- Where it goes: across the side of a power cabinet, between a door below and a fixed panel above.
- Datum: the middle of that side, its outer face, and the floor.
- The corner posts' jambs are at 322 mm left and right.
- The door's top edge is at 1120 mm, the panel's lower edge at 1179 mm; leave 4 mm of gap to each.
- The door weighs about 8 kg and rests on its lower hinge. Its upper hinge is a shoulder screw with M5 thread, pointing up, 306 mm from the middle and 10 mm behind the face. Doors may be hung left or right.
- Indoors, dusty. 120 a year.

The gaps fix the visible face: from 1124 to 1175 mm, so 51 mm high. The length is 644 mm, to fit between the jambs, where the ends are welded.

The upper hinge only steadies the door. With 8 kg hung 318 mm from the edge and nearly 1 m between hinges, it pulls sideways with about 25 N. Folded 2 mm sheet is ample, so I use a channel of DC01 with both flanges turned 20 mm inward. The lower flange puts the hinge hole in its middle, 10 mm from the face.

There are two 5.1 mm holes, one near each end, so one rail suits a door of either hand. The screw's shoulder bears on the flange, and a nut welded inside takes its thread. The blank is cut by laser, folded and then drilled, and is powder coated with the cabinet.

The model, in OpenSCAD:

```openscad
// Cabinet middle rail, drawn lying on its back: x = 0 is the middle of the side,
// y is the height above the floor, and z points out of the outer face, which is at z = 0.

$fn = 96;

SHEET_T = 2;
DOOR_GAP = 4;
RAIL_DEEP = 20;
HINGE_IN = 12;
HINGE_DEEP = 10;
HINGE_HOLE = 5.1;
CAB_HALF = 400;
CAB_POST = 78;
CAB_LEAF = CAB_HALF - CAB_POST - DOOR_GAP;
CAB_SIDE_DOOR_TOP = 1120;
CAB_SIDE_PANEL_Z = [1179, 1562];
SIDES = [-1, 1];

low = CAB_SIDE_DOOR_TOP + DOOR_GAP;
high = CAB_SIDE_PANEL_Z[0] - DOOR_GAP;
eps = 0.01;

// A rectangle with its two upper corners round.
module round_top(u0, u1, v0, v1, radius) {
    hull() {
        translate([u0, v0]) square([u1 - u0, v1 - v0 - radius]);
        for (u = [u0 + radius, u1 - radius])
            translate([u, v1 - radius]) circle(radius);
    }
}

// The section of folded sheet, open at the back.
module strip() {
    difference() {
        round_top(low, high, -RAIL_DEEP, 0, 2 * SHEET_T);
        round_top(low + SHEET_T, high - SHEET_T, -RAIL_DEEP - eps, -SHEET_T, SHEET_T);
    }
}

difference() {
    translate([-CAB_LEAF - DOOR_GAP, 0, 0])
        rotate([90, 0, 90])
            linear_extrude(2 * (CAB_LEAF + DOOR_GAP)) strip();

    // Hinge pivots of the door below, for either hand
    for (s = SIDES)
        translate([s * (CAB_LEAF - HINGE_IN), low - eps, -HINGE_DEEP])
            rotate([-90, 0, 0])
                cylinder(d = HINGE_HOLE, h = SHEET_T + 2 * eps);
}
```
